Each of three spill trays in a chemical delivery system has a washing-out drain, normally plugged, that must also accept the plant's G1 pipe fittings; that makes 60 sockets a year. The socket stands on the outer face of a 12 mm polypropylene back wall, concentric with a 30 mm hole, and two of the three holes are centred only 28 mm above the plant floor. Its plug has 17 mm of G1 thread and a collar 40 mm across, whose O-ring, in a recess 37.7 mm across, seals on the socket's outer end face, against acids, ammonia solution or hydrogen peroxide at up to 60 °C and about 0.1 m deep.

Twelve millimetres of wall is too short for the plug's 17 mm of thread, so the thread gets a ring of its own, welded to the wall outside. Polypropylene welds to the back and stands the spilled chemicals. The part is round, so it is turned from rod, tapped G1 through its whole length and parted off.

The outside diameter of 46 mm leaves 6.4 mm of plastic round the 33.25 mm thread. The end face is then wider than the plug's 40 mm collar and gives the O-ring a full seat. On the two low drains it also leaves 28 - 23 = 5 mm above the plant floor for the weld bead.

At 30 mm long, the socket lets the plug seat on its O-ring with 13 mm to spare before the thread's end reaches the wall. The same thread takes a pipe fitting once the plug is out.

The model, in OpenSCAD:

```openscad
// Drain socket.

$fn = 96;

G1 = [33.25, 2.309];
DRAIN_D = 46;
DRAIN_L = 30;
eps = 0.01;

outside = DRAIN_D;
inside = G1[0];
length = DRAIN_L;

module barrel(d, z0, z1) {
    translate([0, 0, z0])
        cylinder(d = d, h = z1 - z0);
}

difference() {
    barrel(outside, 0, length);
    barrel(inside, -eps, length + eps);
}
```
